- Seals a round access cover on the joints of a clean-room robot, to keep grease and belt dust inside.
- Datum: the cover's centre.
- The casting has an opening of 218, inside a machined rebate 252 across and 4.8 deep.
- The cover is a flat 4 mm disc of 250, held by six M4 screws on a 235 circle. It has to end flush with the casting.
- Contact: air, and now and then a smear of mineral grease. Room temperature.
- Covers come off for service, so it should survive being used again.
- Seven per robot, 210 a year.

Flush covers leave 0.8 mm between the disc and the rebate's floor. A sheet 1 mm thick fills that with 20% of squeeze, enough to seal over a machined face. It has to be soft closed-cell sponge. Solid rubber needs at least 1 MPa for that squeeze, which is 16 N on each mm along a ring 16 wide. Over the 118 mm between screws, that is enough to bow the rim of a 4 mm aluminium cover by about 0.7 mm, far more than the 0.2 mm of squeeze, so the cover would stand proud there and the seal go slack. Sponge needs about 0.05 MPa, and bows the cover by less than 0.05 mm. That is only about 100 N on each screw, and nothing hard stops the cover: the screws are turned until it is flush, no further, and held with low-strength thread-locker.

The ring matches what it lies between: 250 outside like the cover, 218 inside like the opening, so nothing hangs into the joint. Six 4.5 mm holes let the M4 screws through. They leave about 6 mm of rubber on the inner side, which is the line that seals, and 5 mm outside. The screws also hold the ring in place while the cover goes on.

NBR sponge stands mineral grease and springs back after the cover has been off. The outline is cut from sheet on a knife plotter, which saves a cutting die at a few hundred pieces a year. It must not be laser-cut: most NBR sponge is blended with PVC, which gives off hydrogen chloride when it burns.

The part in build123d (millimetres):

```python
"""Joint gasket."""

from math import cos, radians, sin
from types import SimpleNamespace as Sizes
from build123d import *

PITCH = {3: 0.5, 4: 0.7, 5: 0.8, 6: 1, 8: 1.25, 10: 1.5, 12: 1.75, 16: 2, 20: 2.5, 24: 3}
CLEARANCE = {3: 3.4, 4: 4.5, 5: 5.5, 6: 6.6, 8: 9, 10: 11, 12: 13.5, 16: 17.5, 20: 22, 24: 26}
UP, DOWN = 1, -1


def polar(r, angle, at=(0, 0)):
    return at[0] + r * cos(radians(angle)), at[1] + r * sin(radians(angle))


def ring(pcd, count, start=0, at=(0, 0)):
    return [polar(pcd / 2, start + 360 * k / count, at) for k in range(count)]


def drill_depth(hole):
    """How far the drill of a blind hole runs at its full diameter."""
    return hole.length + (3 * PITCH[hole.tap] if hole.tap else 0.5)


def drill(patterns):
    for hole in patterns:
        r, core = (hole.tap or hole.d) / 2, (hole.d - 0.2 * hole.ream) / 2
        mouth = [(hole.sink / 2, 0), (r, hole.sink / 2 - r)] if hole.sink else [(r, 0)]
        end = [(r, hole.length), (core, hole.length), (core, drill_depth(hole)), (0, drill_depth(hole) + 0.6 * core)] if hole.blind else [(r, hole.length + 1), (0, hole.length + 1)]
        cutter = solid_of([(x, hole.z + hole.way * depth) for x, depth in [(0, -0.5), (mouth[0][0], -0.5), *mouth, *end]])
        add([hole.plane.location * Pos(x, y) * cutter for x, y in hole.points], mode=Mode.SUBTRACT)


def bore(seats):
    for s in seats:
        out, r = (UP if s.mouth > s.floor else DOWN), s.d / 2
        top, bottom = s.mouth + out * s.above, s.floor - out * s.through
        lead = [(r + s.lead, top), (r + s.lead, s.mouth), (r, s.mouth - out * s.lead)] if s.lead else [(r, top)]
        add(s.plane.location * Pos(*s.at) * solid_of([(0, top), *lead, (r, bottom), (0, bottom)]), mode=Mode.SUBTRACT)


def solid_of(profile):
    """A profile of (radius, z), turned about z."""
    with BuildPart() as part:
        with BuildSketch(Plane.XZ):
            Polygon(*profile, align=None)
        revolve(axis=Axis.Z)
    return part.part


def disc(r, at=(0, 0)):
    with BuildSketch() as sketch:
        with Locations(at):
            Circle(r)
    return sketch.sketch


def pierced(sketch, *windows):
    with BuildSketch() as flat:
        add(sketch)
        for window in windows:
            add(window, mode=Mode.SUBTRACT)
    return flat.sketch


def slab(sketch, z0, z1, mode=Mode.ADD):
    extrude(Pos(0, 0, z0) * sketch, amount=z1 - z0, dir=(0, 0, 1), mode=mode)


COVER = Sizes(d=250, opening=218, pcd=235, count=6, sunk=0)
GASKET_T = 1


def cover_screws(cover, at=(0, 0)):
    return ring(cover.pcd, cover.count, 180 / cover.count, at)


def gasket_flat(cover):
    return pierced(disc(cover.d / 2), disc(cover.opening / 2), *[disc(CLEARANCE[4] / 2, at) for at in cover_screws(cover)])


sketch = gasket_flat(COVER)
thickness = GASKET_T
seats = ()
holes = ()
z = 0

with BuildPart() as part:
    slab(sketch, z, z + thickness)
    bore(seats)
    drill(holes)

result = part.part
```
